Datum: the manifold's face; plus is outward, millimetres.

- Houses a metering needle and a refill check.
- Manifold: 7/8-14 UNF to -15.5, mouth 24 mm; side chamber to -22; sealed nose bore 15.87 mm from -24 to -37. Pump oil flows from nose to side.
- Needle, shut: tip 2.2 mm at its root, 0.05 mm clearance; 118° cone starting at -17.9; 8.92 mm sealed stem; 16.6 mm collar from 3.8 to 6.8; M18 × 1 from 16.3. It moves out 5 mm, to a 3 × 16 dowel.
- Check ring: flat face covering 3.5 to 9.5 mm diameter, rim 9.9 mm, 9.2 mm long, 1 mm stroke. A spring presses it outward with 2.5 N. It must open below 3 bar. Washer 0.8 mm and 10 × 1 circlip hold it.
- A lock nut bears on the outer end.
- 315 bar; needle thrust 5.3 kN; 60 Nm spanner.
- 500 a year.

Hexagon bar of 28 mm gives the spanner flats as bought, and its shoulder covers the 24 mm mouth. The steel is 42CrMo4, turned from both ends, nitrided on the seats and blackened.

One web, 2.5 mm thick, does the valve's work. In its middle is the 2.3 mm orifice with a 118° seat opening to 3.5 mm. Round it are four 2 mm holes that the check ring covers. Their 12.6 mm² opens the ring at 2 bar. Under 5.3 kN the web sees about 193 MPa in shear round the seat's mouth. Only 0.55 mm is left between the four holes and the seat's mouth, which is the tight spot.

Two crossed 3.5 mm holes lead the oil out. The dowel hole lies at 13.3, where the needle's collar meets the pin after 5 mm. It is reamed before the body is bored.

CAD program (OpenSCAD, mm):

```openscad
// Needle body.

$fn = 96;

eps = 0.01;

C10_THREAD = 22.23;
C10_PITCH = 1.814;
C10_NOSE = 15.87;
C10_DEPTH = 33;

// Change of diameter along a cone.
function taper(length, angle) = 2 * length * tan(angle);

GLAND_DEPTH = 1.4;
GLAND_WIDTH = 2.4;
BACKUP_WIDTH = 1.2;
PLAY = 0.08;
END_CHAMFER = 0.3;

// An O-ring groove from z upward, in a land that fits the bore.
function gland(bore, z) =
    let (land = bore - PLAY, root = bore - 2 * GLAND_DEPTH, width = GLAND_WIDTH + BACKUP_WIDTH)
    [[land, z], [root, z], [root, z + width], [land, z + width]];

// The chamfered lower end of a land that fits the bore.
function spigot_end(bore, z) =
    [[bore - PLAY - 2 * END_CHAMFER, z], [bore - PLAY, z + END_CHAMFER]];

// An outside thread, chamfered to its root at both ends.
function thread(d, pitch, z0, z1) =
    let (c = round(6 * pitch) / 10)
    [[d - 2 * c, z0], [d, z0 + c], [d, z1 - c], [d - 2 * c, z1]];

ADJUST_D = 18;
FINE_PITCH = 1;
ADJUST_CORE = ADJUST_D - FINE_PITCH;
NUT_AF = 24;
PIN_D = 3;
PIN_HOLE_D = 2.98;
PIN_OFFSET = 7.4;
PIN_SPOT_D = 4;
PIN_SPOT_Z = 8.5;  // along the pin, from its middle
HEX_PIN_ANGLE = 90;
SPOOL_BORE = 9;
NEEDLE_SEAT_D = 2.3;
SEAT_MOUTH_D = 3.5;
SHUT_ANGLE = 59;
NEEDLE_SEAT_Z = -17.5;
NEEDLE_TRAVEL = 5;
TIP_ROOT_D = 2.2;
TIP_LENGTH = 4.8;
COLLAR_Z = [26.5, 29.5];
NEEDLE_SHUT_Z = NEEDLE_SEAT_Z - (SEAT_MOUTH_D - TIP_ROOT_D) / taper(1, SHUT_ANGLE) - TIP_LENGTH;
HEX_AF = 28;
HEX_TOP = 30;
HEX_STUD_END = -13;
HEX_NECK_D = 19.2;
HEX_NECK = -3;
CAGE_D = 15;
HEX_GLAND_Z = -28.6;
HEX_LAND_Z = -23;
CHECK_BORE = 10;
CHECK_SEAT_Z = -20;
CLIP_Z = -32;
STEM_BORE_TOP = 2;
HEX_TAP_END = 14.5;
SIDE_D = 3.5;
SIDE_Z = -15.3;
BYPASS_D = 2;
BYPASS_R = 3.3;
BYPASSES = 4;
CLIP_GROOVE = 10.4;
CLIP_SLOT = 1.1;
HEX_PIN_Z = NEEDLE_SHUT_Z + COLLAR_Z[1] + NEEDLE_TRAVEL + PIN_D / 2;

// Outlines as [diameter, z], from the bottom up.
HEX_OUT = concat(
    spigot_end(C10_NOSE, -C10_DEPTH),
    gland(C10_NOSE, HEX_GLAND_Z),
    [[C10_NOSE - PLAY, HEX_LAND_Z], [CAGE_D, HEX_LAND_Z + 0.5], [CAGE_D, HEX_STUD_END]],
    thread(C10_THREAD, C10_PITCH, HEX_STUD_END, HEX_NECK),
    [[HEX_NECK_D, HEX_NECK], [HEX_NECK_D, 0],
     [HEX_AF - 0.5, 0], [HEX_AF + 4.5, 1.5],
     [HEX_AF + 4.5, HEX_TOP - 2.5], [NUT_AF - 0.5, HEX_TOP]]
);
HEX_IN = [
    [CHECK_BORE, -C10_DEPTH], [CHECK_BORE, CLIP_Z],
    [CLIP_GROOVE, CLIP_Z], [CLIP_GROOVE, CLIP_Z + CLIP_SLOT],
    [CHECK_BORE, CLIP_Z + CLIP_SLOT], [CHECK_BORE, CHECK_SEAT_Z],
    [NEEDLE_SEAT_D, CHECK_SEAT_Z],
    [NEEDLE_SEAT_D, NEEDLE_SEAT_Z - (SEAT_MOUTH_D - NEEDLE_SEAT_D) / taper(1, SHUT_ANGLE)],
    [SEAT_MOUTH_D, NEEDLE_SEAT_Z], [SPOOL_BORE, NEEDLE_SEAT_Z],
    [SPOOL_BORE, STEM_BORE_TOP - 1.5], [SPOOL_BORE + 1.2, STEM_BORE_TOP],
    [ADJUST_CORE, STEM_BORE_TOP], [ADJUST_CORE, HEX_TAP_END],
    [ADJUST_D, HEX_TAP_END], [ADJUST_D, HEX_TOP]
];

// The half section of a turned piece, to revolve about z.
module section(outside, inside) {
    polygon([
        for (p = outside) [p[0] / 2, p[1]],
        for (i = [len(inside) - 1 : -1 : 0]) [inside[i][0] / 2, inside[i][1]]
    ]);
}

// What is cut away round a hexagon.
module hexagon_scrap(af) {
    difference() {
        circle(r = af);
        circle(d = af / cos(30), $fn = 6);
    }
}

// A place on a round piece, facing outward.
module radial(radius, z, angle = 0) {
    rotate([0, 0, angle]) translate([radius, 0, z]) rotate([0, 90, 0]) children();
}

// The middle of a stop pin, facing the side that it is pressed in from.
module pin_place(z, angle) {
    radial(0, z, angle) translate([0, PIN_OFFSET, 0]) children();
}

difference() {
    rotate_extrude() section(HEX_OUT, HEX_IN);

    translate([0, 0, -eps])
        linear_extrude(HEX_TOP + 2 * eps) hexagon_scrap(HEX_AF);

    for (angle = [0, 90])
        radial(0, SIDE_Z, angle)
            cylinder(d = SIDE_D, h = CAGE_D + 2, center = true);

    for (i = [0 : BYPASSES - 1])
        rotate([0, 0, 45 + i * 360 / BYPASSES])
            translate([BYPASS_R, 0, CHECK_SEAT_Z - eps])
                cylinder(d = BYPASS_D, h = NEEDLE_SEAT_Z - CHECK_SEAT_Z + 2 * eps);

    pin_place(HEX_PIN_Z, HEX_PIN_ANGLE) translate([0, 0, PIN_SPOT_Z]) {
        translate([0, 0, -HEX_AF]) cylinder(d = PIN_HOLE_D, h = HEX_AF + eps);
        cylinder(d = PIN_SPOT_D, h = HEX_AF / 2);
    }
}
```
